Dust enters the robot's bin from below, through a slot in a raised part of its floor. We want it to stay there when the fan stops, or when the user carries the bin upside down.

Measured from the slot's rear left corner, the slot is 11 mm front to back and 75 mm wide. The clear polycarbonate floor round it is flat for 14 mm behind the slot and 6 mm in front, and at least 25 mm at both ends. The lid is 16 mm above the floor. Air comes up through the slot whenever the robot's fan or the station's suction motor runs; the robot's fan gives up to 6,000 Pa.

Crumbs, hair and damp dust pass all the time. Whatever closes the slot must open by the air alone and fall shut again. Yearly need: 300,000.

A flat piece of rubber, glued behind the slot, is valve and hinge in one. EPDM stands damp and endless bending, and a simple outline is quickest to die-cut from 1 mm sheet.

The flap measures 17.5 × 81 mm with 2 mm corners. Five millimetres behind the slot are for the glue. It overlaps the slot by 1.5 mm in front and 3 mm at each end, so it lies on the floor all round and cannot be pushed down through the slot.

The free part weighs about 1.2 g, which some 16 Pa over the slot balance. The rubber's stiffness keeps it shut when the bin is upside down. Bending it wide open should take 1,000 to 2,000 Pa, within the fan's 6,000; this is to be tested. Even upright it would stand 12.5 mm high and clear the lid by more than 3 mm.

The part in FreeCAD (millimetres):

```python
"""Inlet flap. Glued along its rear edge; the air lifts it.

X points forward, Y left and Z up from the bin's floor. The slot's rear left corner is at (6, 33, 0)."""

import FreeCAD as App
import Part
from FreeCAD import Vector

THROAT = (6, 17, -42, 33)


def rect(x0, x1, y0, y1, r):
    corner = r * (1 - 0.5 ** 0.5)
    edges = [
        Part.LineSegment(Vector(x0 + r, y0, 0), Vector(x1 - r, y0, 0)),
        Part.Arc(Vector(x1 - r, y0, 0), Vector(x1 - corner, y0 + corner, 0), Vector(x1, y0 + r, 0)),
        Part.LineSegment(Vector(x1, y0 + r, 0), Vector(x1, y1 - r, 0)),
        Part.Arc(Vector(x1, y1 - r, 0), Vector(x1 - corner, y1 - corner, 0), Vector(x1 - r, y1, 0)),
        Part.LineSegment(Vector(x1 - r, y1, 0), Vector(x0 + r, y1, 0)),
        Part.Arc(Vector(x0 + r, y1, 0), Vector(x0 + corner, y1 - corner, 0), Vector(x0, y1 - r, 0)),
        Part.LineSegment(Vector(x0, y1 - r, 0), Vector(x0, y0 + r, 0)),
        Part.Arc(Vector(x0, y0 + r, 0), Vector(x0 + corner, y0 + corner, 0), Vector(x0 + r, y0, 0)),
    ]
    return Part.Face(Part.Wire([e.toShape() for e in edges]))


sketch = rect(THROAT[0] - 5, THROAT[1] + 1.5, THROAT[2] - 3, THROAT[3] + 3, 2)
thickness = 1

result = sketch.extrude(Vector(0, 0, thickness))
Part.show(result)
```
